The electronics bay of an outdoor robot bird needs a lid that a caretaker can take off with a hex key.

Measure from the middle of the bay. The opening is 120 by 55 mm. Round it is a flat land, 140 by 76 mm with 22 mm corners, on a nylon body. In the middle of one long side the land bulges 7 mm into the opening, round the 10 mm bore of a screw that holds the body's shell; the bore comes out at (0, 29.5), and the foam and the lid cover it too. Six M3 threaded inserts lie in the land at (±65, 0) and (±36, ±33). A foam gasket 3 mm thick covers the land and is held at 2 mm by spacers on the screws; squeezed like that it pushes back with about 0.05 N/mm². Along the long sides, but for that bulge, the foam is 10.5 mm wide.

It must stay watertight between the screws through rain and summer heat, and it should take the body's paint. We'll need 60 a year.

The foam is what the lid has to resist. On a long side it pushes with 10.5 x 0.05 = 0.53 N/mm, and the screws there are 72 mm apart. Counting a 20 mm strip of lid, 2 mm of aluminium bows by about 0.2 mm, so most of the 1 mm squeeze remains. A 1 mm lid is an eighth as stiff. Even with the foam relaxing as it bows, it would give way by about 0.6 mm and lose more than half the squeeze.

A plastic lid of the same thickness would bow far more and creep in the heat. So it is flat 5052 sheet, laser-cut in one pass with its holes, then tumbled and painted. It needs no bends or ribs.

The outline follows the land exactly, 140 by 76 mm with 22 mm corners, and covers all the foam without an edge to catch on. The six holes are 3.4 mm, which lets the screws find inserts that were melted in by hand.

The part in CadQuery (millimetres):

```python
"""Hatch."""

import cadquery as cq

HATCH = (140, 76, 22)
HATCH_T = 2
HATCH_SCREWS = [(-65, 0), (65, 0), (-36, -33), (36, -33), (-36, 33), (36, 33)]
CLEAR = {3: 3.4, 4: 4.5, 5: 5.5, 6: 6.6}  # ISO 273

length, width, corner_r = HATCH

hatch = (
    cq.Workplane("XY")
    .box(length, width, HATCH_T, centered=(True, True, False))
    .edges("|Z")
    .fillet(corner_r)
    .faces(">Z")
    .workplane(origin=(0, 0, HATCH_T))
    .pushPoints(HATCH_SCREWS)
    .hole(CLEAR[3])
)

result = hatch
```
